- First gear on the small motors that drive the wheels and side brushes of a robot vacuum cleaner. Each robot has four such motors, so 400,000 are needed a year.
- Datum: the motor's mounting face; distances run along the shaft.
- The shaft is 2 mm across, ends at 8.0 and is knurled from 3.0 to 6.5. The gear case's wall takes up the first 2.0.
- It drives an acetal wheel with 30 teeth, module 0.5, 20°, profile shift −0.3, at a centre distance of 10.5 mm. The wheel's teeth lie from 2.75 to 6.35.
- The reduction is 2.5:1.
- Up to 6,500 rpm and 3.2 mN·m, in a closed, greased case.
- It is pressed on by hand press and must end in the right place without a gauge.

A ratio of 2.5 against 30 teeth gives 12. At 20° an unshifted gear of 12 teeth would be undercut; a shift of +0.3 avoids that and thickens the roots. The wheel's −0.3 keeps the centre distance at 10.5.

At 3.2 mN·m the tooth force is only 3.2 / 3 = 1.1 N, so strength is no issue. PA6 runs well against the acetal wheel and tolerates the stretch of a press fit.

The bore is 1.95 mm for the 2 mm shaft, with 1.55 mm of plastic between it and the tooth roots. It is blind and 5.4 deep. When the shaft meets its floor, the pinion starts 2.6 mm from the motor's face. That sets its place without a gauge. The teeth are 4.4 long and overlap the wheel at both ends. A plain 4.2 mm hub closes the end, and a chamfer leads the shaft in.

The model, in CadQuery:

```python
"""Motor pinion. z = 0 is its open end, 2.6 from the motor's mounting face; z runs away from the motor."""

import math
import cadquery as cq

WALL = 2
DRAFT = 1
TIGHT = 0.05
MODULE, SHIFT = 0.5, 0.3
PINION = 12
GEAR_FACE = 3.6
GEAR_STEP = 0.6
MOTOR_SHAFT = 2
SHAFT_REACH = 8


def tan(degrees):
    return math.tan(math.radians(degrees))


def polar(radius, angle):
    return radius * math.cos(math.radians(angle)), radius * math.sin(math.radians(angle))


def gear_outline(teeth):
    """Involute teeth, the first along +x. Pinions are shifted out."""
    pitch = MODULE * teeth / 2
    base, root, tip = pitch * math.cos(math.radians(20)), pitch + MODULE * (SHIFT - 1.25), pitch + MODULE * (SHIFT + 1)
    middle = (base + tip) / 2

    def involute(radius):
        pressure = math.acos(min(base / radius, 1))
        return math.tan(pressure) - pressure

    def half(radius):
        return math.degrees(MODULE * (math.pi / 2 + 2 * SHIFT * tan(20)) / (2 * pitch) + involute(pitch) - involute(radius))

    outline = cq.Workplane("XY").moveTo(*polar(root, half(root) - 360 / teeth))
    for turn in (360 * k / teeth for k in range(teeth)):
        outline = (
            outline.lineTo(*polar(root, turn - half(root)))
            .lineTo(*polar(base, turn - half(base)))
            .threePointArc(polar(middle, turn - half(middle)), polar(tip, turn - half(tip)))
            .lineTo(*polar(tip, turn + half(tip)))
            .threePointArc(polar(middle, turn + half(middle)), polar(base, turn + half(base)))
            .lineTo(*polar(root, turn + half(root)))
        )
    return outline.close()


seat = SHAFT_REACH - WALL - GEAR_STEP
shoulder = GEAR_FACE + 0.8
length = seat + 1 - shoulder
bore = (MOTOR_SHAFT - TIGHT) / 2
lead_in = 0.35

boss = (
    cq.Workplane("XY", origin=(0, 0, shoulder))
    .circle(4.2 / 2 + length * tan(DRAFT))
    .extrude(length, taper=DRAFT)
)
hole = (
    cq.Workplane("XZ")
    .polyline([(0, 0), (bore + lead_in, 0), (bore, lead_in), (bore, seat), (0, seat)])
    .close()
    .revolve(360, (0, 0), (0, 1))
)

result = gear_outline(PINION).extrude(shoulder).union(boss).cut(hole)
```
